- Holds the moving end of a cable chain on the back of a robot's head, which travels sideways at 500 mm/s.
- Datum: the head's upright rear wall (y = 0), its centre line (x = 0), and the line of two M3 threads in that wall (z = 0), at x = -8 and 30.
- The chain's end has a flat foot that must rest at z = 11. The chain is 40 mm wide, centred at y = 26. Its M3 screws come from above at x = 0, y = 21.5 and 30.5.
- A motor brake 44 mm across sticks 17.5 mm out of the wall at x = 11, z = -23.
- A cable bush 25 mm across sits on the wall at x = -28, z = 8.
- Allow 10 N from the chain in any direction, with constant shaking.
- Quantity: 400 a year.

A single bend joins the wall to the chain's seat, so this is an angle of 1.52 mm steel, laser-cut, bent and powder-coated.

The shelf reaches 46 mm out, the far edge of the chain. The leg goes 16 mm down from it and takes the two wall screws. With 10 N at the chain's middle, the moment is 10 x 26 = 260 N mm. Across the leg at the screw holes, 40.4 mm of metal remains, and the stress is about 17 MPa. No gusset is needed.

The leg would touch the brake, so its lower edge is cut to a 46 mm circle, 1 mm clear all round. At 48 mm wide, the bracket starts at x = -13 and passes the cable bush by 2.5 mm.

Two 4.2 mm holes in the shelf take clinch nuts. The chain can then be screwed down from above, with no loose nut to hold over the brake.

The model, in build123d:

```python
"""Chain bracket. x and y are as in the brief; z = 0 is the top of the shelf, 11 mm above the line of the wall's threads."""

import math
from collections import namedtuple
from build123d import *

CLINCH = {3: (4.2, 6.3, 1.5), 4: (5.4, 7.9, 2)}  # hole, body, height
CLINCH_HOLE = CLINCH[3][0]
SHEET = 1.52
COLUMN_FRONT = 425
BEAM_TOP = 474
WEB = 6
BEAM_DEEP = 36
BEAM_WEB = COLUMN_FRONT + BEAM_DEEP
X_CHEEK = 12
HEAD_X = -141
HEAD_BACK = 474
HEAD_REAR = BEAM_WEB - (BEAM_DEEP + 1 + X_CHEEK)
HEAD_WEB = HEAD_REAR - WEB
Z_CHEEK_UP = 5
Rail = namedtuple("Rail", "w h length pitch holes screw sunk seat block block_screws blocks")
RAIL_12 = Rail(12, 8, 220, 25, 9, 3, 4.5, 4, (45.4, 27, 13), 20, (-23, 23))
Drive = namedtuple("Drive", "name frame guide rail_middle rail belt teeth width span carriage clamp flag switch bumpers")
Z_MOTOR = 524
Z_SLIDER = 478
Z_AXIS = Drive("Z", Plane((HEAD_X, HEAD_WEB, Z_MOTOR), (0, 0, -1), (0, -1, 0)).location, RAIL_12, 92, -20, 11, 16, 10, 210, Z_MOTOR - Z_SLIDER + Z_CHEEK_UP, 20, -8, (24, 31), (18,))
BRAKE = (44, 30)
LINK, LINK_H, LINK_W, LINK_TURN = 22.5, 20, 40, 30
CHAIN_Y = 500
CHAIN_FOOT, CHAIN_SCREWS = LINK_H / 2 + 0.2, (25.5, 9)
CHAIN_LOW = BEAM_TOP + CHAIN_FOOT
CHAIN_HIGH = CHAIN_LOW + LINK / math.tan(math.radians(LINK_TURN / 2))
BRACKET_W, BRACKET_SCREWS = 48, [(Z_AXIS.belt + x, 547) for x in (-19, 19)]
UP = (0, 0, 1)
REAR = (0, 1, 0)
BOTH = (-1, 1)
BELOW = (Align.CENTER, Align.CENTER, Align.MAX)
CUT = Mode.SUBTRACT


def grid(dx, dy, z=0, x=0, y=0):
    """The corners of a dx by dy pattern about x, y; two points if one size is 0."""
    return sorted({(x + i * dx / 2, y + j * dy / 2, z) for i in BOTH for j in BOTH})


def facing(points, way):
    return [Plane(p, z_dir=way).location for p in points]


def pierce(points, way, d, depth):
    with Locations(*facing(points, way)):
        Cylinder(d / 2, depth, align=BELOW, mode=CUT)


def folded(plane, path, t, z0, z1):
    """Sheet along a middle line, bent at an inside radius of one thickness."""
    with BuildSketch(plane.offset(z0)) as section:
        with BuildLine():
            FilletPolyline(*path, radius=1.5 * t)
        trace(line_width=t)
    extrude(section.sketch, z1 - z0, dir=plane.z_dir)


shelf = CHAIN_HIGH - CHAIN_FOOT
with BuildPart() as bracket:
    folded(Plane.YZ, [(SHEET / 2, -16), (SHEET / 2, -SHEET / 2), (CHAIN_Y + LINK_W / 2 - HEAD_BACK, -SHEET / 2)], SHEET, Z_AXIS.belt - BRACKET_W / 2, Z_AXIS.belt + BRACKET_W / 2)
    pierce([(Z_AXIS.belt, SHEET, Z_MOTOR - shelf)], REAR, BRAKE[0] + 2, SHEET)
    pierce([(x, SHEET, z - shelf) for x, z in BRACKET_SCREWS], REAR, 3.8, SHEET)
    pierce(grid(0, CHAIN_SCREWS[1], y=CHAIN_Y - HEAD_BACK), UP, CLINCH_HOLE, SHEET)

result = bracket.part
```
